- Datum: the front face of an air cylinder, x inward. The part closes the bore and carries the rod's bush and seal.
- Cylinder: 11 mm mouth to x = 3, a 30 degree cone, then a 10.5 mm seat to x = 15. An air hole opens from x = 12.95.
- Circlip: its inner side is at x = 2.1.
- Rod: 3.97 mm, sliding.
- Bush: 4 x 8 x 4 mm, pressed in. The piston's buffer lands on its face at x = 11.5 with up to 317 N.
- Rod seal: 4 x 7 x 2.5 mm, flexible enough to fold, with its wiping edge outward.
- O-ring: 8.5 x 1 mm, against the 10.5 mm seat.
- Pressure: 10 bar.
- 3,000 a year.

The bush must run true to the cylinder, so its bore, the outside seat and the gland are cut in one chucking from 6061-T6. The part is then anodised.

It is 9.4 mm long and 10.45 mm across. A 10.95 mm rim with a 30 degree cone is held between the cylinder's cone and the circlip. The O-ring groove is 8.9 mm across, which leaves the 1 mm cord 0.8 mm: 20% squeeze.

The stop force must not reach the soft seal. A ledge 0.8 mm thick with a 6 mm hole stands between bush and gland. The bush bears on 13 mm² of it, so 317 N gives 24 MPa. The seal is folded in through the ledge, whose edge is chamfered, before the bush is pressed.

The gland is 7 mm across and 2.7 mm wide. The front wall's 4.2 mm hole backs the seal to within 0.12 mm of the rod.

CAD program (CadQuery, mm):

```python
"""Front cap. Along z from its outer face; its rim lies between the circlip and the housing's cone."""

import math
import cadquery as cq

EDGE = 0.3  # broken edges
SEAT_D = 10.5
MOUTH_D, MOUTH_DEPTH = 11, 3  # wider than the cap's O-ring, which so passes clear of the circlip's groove
LEAD_ANGLE = 30  # to the axis: the rim's cone, and the cylinder's from the mouth into the seat
CLIP_X = 1
CLIP_GROOVE_W = 1.1
CAP_X = 11.5  # its inner face, which stops the piston
CAP_PLAY, CAP_EDGE = 0.05, 0.1
CAP_HOLE, CAP_RECESS_D, CAP_RECESS = 4.2, 6, 0.7  # the wall round the hole backs the rod seal to 0.12 from the rod
GLAND_D = 7
GLAND_W = 2.7
LEDGE_D, LEDGE_T = 6, 0.8  # between gland and bush: the front pad lands on the bush, and this ledge takes the blow
BUSH_D, BUSH_L, BUSH_EDGE = 8, 4, 0.2  # ISO 2795, as fitted: sold s7, it closes to 4 H7 in the H7 seat
RING_AT, RING_GROOVE_D, RING_GROOVE_W = 2.4, 8.9, 1.4
CAP_FRONT = CLIP_X + CLIP_GROOVE_W
CAP_L, CAP_D, CAP_RIM_D = CAP_X - CAP_FRONT, SEAT_D - CAP_PLAY, MOUTH_D - CAP_PLAY
BUSH_AT = CAP_L - BUSH_L
GLAND_AT = BUSH_AT - LEDGE_T - GLAND_W


def cone_of(wide, narrow):
    """Length of a lead-in cone between two diameters."""
    return (wide - narrow) / 2 / math.tan(math.radians(LEAD_ANGLE))


rim = MOUTH_DEPTH - CAP_FRONT
outside = [
    (CAP_RIM_D / 2 - CAP_EDGE, 0),
    (CAP_RIM_D / 2, CAP_EDGE),
    (CAP_RIM_D / 2, rim),
    (CAP_D / 2, rim + cone_of(CAP_RIM_D, CAP_D)),
    (CAP_D / 2, RING_AT),
    (RING_GROOVE_D / 2, RING_AT),
    (RING_GROOVE_D / 2, RING_AT + RING_GROOVE_W),
    (CAP_D / 2, RING_AT + RING_GROOVE_W),
    (CAP_D / 2, CAP_L - EDGE),
    (CAP_D / 2 - EDGE, CAP_L),
]
inside = [
    (BUSH_D / 2 + EDGE, CAP_L),
    (BUSH_D / 2, CAP_L - EDGE),
    (BUSH_D / 2, BUSH_AT),
    (LEDGE_D / 2 + BUSH_EDGE, BUSH_AT),  # leads the seal in
    (LEDGE_D / 2, BUSH_AT - BUSH_EDGE),
    (LEDGE_D / 2, GLAND_AT + GLAND_W),
    (GLAND_D / 2, GLAND_AT + GLAND_W),
    (GLAND_D / 2, GLAND_AT),
    (CAP_HOLE / 2, GLAND_AT),
    (CAP_HOLE / 2, CAP_RECESS),
    (CAP_RECESS_D / 2, CAP_RECESS),
    (CAP_RECESS_D / 2, 0),
]
cap = cq.Workplane("XZ").polyline(outside + inside).close().revolve(360, (0, 0), (0, 1))

result = cap
```
